This piece holds a small servo motor behind the gear case of a robot's elbow. Distances run backward from the case's rear wall. The driven shaft ends at 5 mm. A bellows coupling, 25 mm across, reaches back to 22 mm, and its set screw at 17 mm must be reached with a key from above. The motor has a 40 mm square flange, a 30 mm pilot 2.5 high, an 8 mm shaft 25 long, and four M4 holes on a 46 mm circle. The wall has a matching 30 mm seat, with a step for a 1 mm O-ring at its mouth, and M4 threads. Other motors stand 21.4 mm from the axis on both sides. The gear room's semi-fluid grease gets in here; it must not leak, and old grease must be let out at this point. The motor weighs 0.83 kg and peaks at 1.7 N m. 400 a year.

The length comes first. The motor's 25 mm shaft must stop short of the driven one, 5 mm behind the wall, so anything under 30 mm makes them touch. I take 33 mm, which leaves 3.

Outside it is 40 mm square like the motor, and clears the neighbours by 1.4 mm. A 26.5 mm bore leaves 0.75 mm round the coupling. One end has a 30 mm spigot for the wall; the other has the motor's seat, with a step for an O-ring. Four holes run right through, so long M4 screws clamp motor and mount together.

One M6 threaded hole from above serves as key access and grease outlet. The wall there is 6.75 mm thick, so a 6 mm screw seated on its head stays clear of the coupling. Its thread alone would let grease past, so it is bedded in liquid sealant.

I mill it from 6061 bar in three set-ups and anodise it.

CAD program (FreeCAD, mm):

```python
"""Motor mount. Sets the twist motor back, to make room for its coupling.

The motor's flange bears at z = 0 and the case's rear wall at z = 33, so the brief's distances count back from there; +x is up.
CASE_X and COUPLING_X are counted from the elbow's axis.
"""

import math
import FreeCAD as App
import Part
from FreeCAD import Vector

CLEAR = {3: 3.4, 4: 4.5, 5: 5.5, 6: 6.6, 8: 9, 10: 11, 16: 17.5}
FIT = 0.04  # play of a pilot; it comes off the shaft


def polar(radius, angle):
    return radius * math.cos(math.radians(angle)), radius * math.sin(math.radians(angle))


def circle(pcd, count, first=0):
    return [polar(pcd / 2, first + 360 * k / count) for k in range(count)]


MOTOR_40 = dict(frame=40, pilot=30, pilot_h=2.5, pcd=46, screw=4)
CASE_X = (73, 110)
PILOT_RING, PILOT_DEPTH = (2.6, 0.8), 4  # an O-ring of 1 mm lies round each motor's pilot, in a step so much wider and so deep
COUPLING_SCREWS = (5, 25)
COUPLING_X = 51
MOUNT_L, MOUNT_BORE = 33, 26.5
MOUNT_HOLES = [
    Part.makeCylinder(CLEAR[MOTOR_40["screw"]] / 2, MOUNT_L, Vector(x, y, 0))
    for x, y in circle(MOTOR_40["pcd"], 4, 45)
]
MOUNT_KEYHOLE = Part.makeCylinder(
    6 / 2, 7.5,
    Vector(MOTOR_40["frame"] / 2, 0, COUPLING_X + COUPLING_SCREWS[0] - CASE_X[0] + MOUNT_L),
    Vector(-1, 0, 0),
)


def motor_pilot(seat):
    """The seat of a small motor, with the step for its O-ring."""
    return [
        Part.makeCylinder((seat + PILOT_RING[0]) / 2, PILOT_RING[1]),
        Part.makeCylinder(seat / 2, PILOT_DEPTH),
    ]


frame = MOTOR_40["frame"]
mount = Part.makeBox(frame, frame, MOUNT_L, Vector(-frame / 2, -frame / 2, 0))
corners = [e for e in mount.Edges if abs(e.CenterOfMass.z - MOUNT_L / 2) < 0.001]
mount = mount.makeFillet(3, corners)
mount = mount.fuse(
    Part.makeCylinder((MOTOR_40["pilot"] - FIT) / 2, MOTOR_40["pilot_h"], Vector(0, 0, MOUNT_L))
).removeSplitter()
mount = mount.cut(Part.makeCylinder(MOUNT_BORE / 2, MOUNT_L + MOTOR_40["pilot_h"]))
for tool in motor_pilot(MOTOR_40["pilot"]) + MOUNT_HOLES + [MOUNT_KEYHOLE]:
    mount = mount.cut(tool)

result = mount.removeSplitter()
Part.show(result)
```
